Each fork of a pallet truck rides on one small roller, and this is its core.
- It turns on two sealed 6204 ball bearings (20 x 47 x 14) on a fixed 20 mm axle. A spacer 42 long and 27 across sits between their inner rings.
- A polyurethane tyre is moulded round it; finished, the roller is 74 in diameter, and the tyre wants at least 6 mm of thickness.
- The arms that hold the axle leave 74 mm of width, with at least 1 mm free on each side.
- Load: 3.8 kN, rolling at up to 1.05 m/s on smooth indoor floors.
- Outer rings mustn't creep in their seats.
- 400 needed each year.

Everything here is round and shares one axis, so the hub is turned from S355 bar. It is 70 wide, which leaves 2 mm to each arm, and 60 across, which gives the tyre 7 mm.

Each end has a seat 14 deep, so the bearings finish flush and their shoulders lie 42 apart, the same as the spacer. The load stays put while the outer ring turns under it, and that makes a loose ring creep. The seats are therefore 46.98, a light press on a 47 mm ring, with a 0.5 mm lead-in to start it straight.

Between them the bore is 41. That leaves a 3 mm shoulder for each outer ring and 7 mm round the spacer. The wall is 6.5 mm over the bearings and 9.5 in the middle. With the load in the middle, each bearing takes half, 1.9 kN. The steel is phosphated before moulding.

The part in CadQuery (millimetres):

```python
"""Roller hub."""

import cadquery as cq

LEAD_IN = 0.5
ROLLER_W = 70
ROLLER_HUB_D = 60

BEARING_D, BEARING_W = 47, 14  # 6204

seat, end = (BEARING_D - 0.02) / 2, ROLLER_W / 2  # N7: the outer ring turns under the load
half = [(ROLLER_HUB_D / 2, end), (seat + LEAD_IN, end), (seat, end - LEAD_IN), (seat, end - BEARING_W), (20.5, end - BEARING_W)]

result = (
    cq.Workplane("XZ")
    .polyline(half + [(r, -z) for r, z in reversed(half)])
    .close()
    .revolve(360, (0, 0, 0), (0, 1, 0))
)
```
